- Hangs a spring balancer between two sheet-steel ears, and keeps it from tipping.
- Datum: mid-plane of the balancer's eye, which is 12 mm wide with a 10.3 mm hole.
- Ears: 2 mm thick, outer faces 32.5 mm to either side. The left hole is 10.3 mm, the right one 13.3 mm. The pin goes in from the right.
- A loose spacer, 13 mm outside and 24.5 mm long, fills the gap between the eye and the left ear.
- The thin ears must not be drawn together.
- Load: 171 N down at the eye. The balancer's rope pulls off-centre and tips it with 3 Nm.
- Workshop indoors, 300 a year.

Tipping is what shapes this pin. A plain pin would let the balancer turn until its rope hung under the eye. So the right part is 13 mm thick, and its shoulder stands against the eye. An M6 screw and heavy washer at the left end clamp ear, spacer and eye against that shoulder. The pin ends 0.5 mm inside the left ear's outer face, so the washer presses on the ear and not on the pin.

At 10 Nm the screw pulls with about 8 kN. On the eye's left side, at a mean radius of 5.8 mm, that holds 0.15 x 8,000 x 0.0058 = 7 Nm against 3. The right side is not counted: it grips only the pin, which floats in the right ear and is kept from turning by the left screw alone.

The right end stands 1 mm proud of its ear. Its washer stops on the pin, so that ear is not pulled inward.

Bending is small: 171 x 63 / 4 = 2.7 Nm gives 27 MPa in the 10 mm section. It is turned from 13 mm bright bar, tapped M6 at both ends, and zinc-plated.

The model, in CadQuery:

```python
"""Suspension pin. Its right end lies at z = 0, 33.5 mm from the mid-plane of the balancer's eye, and z runs to the left."""

import math
import cadquery as cq

PITCH = {4: 0.7, 5: 0.8, 6: 1, 8: 1.25, 10: 1.5}
TAP_DRILL = {4: 3.3, 5: 4.2, 6: 5, 8: 6.8, 10: 8.5}
RUN_OUT = 3  # pitches of drilled hole under a blind thread
POINT_ANGLE = 140
LEAD_IN = 0.5
HOOD_W = 65
PIN_D = 10
LUG_W = 12
SHANK_D, PIN_THREAD, PIN_DEPTH, PIN_EDGE = 13, 6, 12, 0.3
PIN_SHORT, PIN_PROUD = 0.5, 1  # its left end inside the left ear's outer face, its right end outside the right ear's
PIN_L, SHANK_L = HOOD_W - PIN_SHORT + PIN_PROUD, (HOOD_W - LUG_W) / 2 + PIN_PROUD


def point_depth(d):
    return d / 2 / math.tan(math.radians(POINT_ANGLE / 2))


def drilled_depth(thread, depth):
    return depth + RUN_OUT * PITCH[thread]


def tapped_hole(thread, depth):
    """A blind thread down from z = 0, with its countersink, run-out and drill point."""
    r, core, floor = thread / 2, TAP_DRILL[thread] / 2, drilled_depth(thread, depth)
    return (
        cq.Workplane("XZ")
        .polyline([(0, 0), (r + LEAD_IN, 0), (r, -LEAD_IN), (r, -depth), (core, -depth), (core, -floor), (0, -floor - point_depth(2 * core))])
        .close()
        .revolve(360, (0, 0, 0), (0, 1, 0))
    )


hole = tapped_hole(PIN_THREAD, PIN_DEPTH)

pin = (
    cq.Workplane("XY")
    .circle(SHANK_D / 2)
    .extrude(SHANK_L)
    .faces(">Z")
    .workplane()
    .circle(PIN_D / 2)
    .extrude(PIN_L - SHANK_L)
    .faces("<Z or >Z")
    .edges()
    .chamfer(PIN_EDGE)
    .cut(hole.translate((0, 0, PIN_L)))
    .cut(hole.rotate((0, 0, 0), (1, 0, 0), 180))
)

result = pin
```
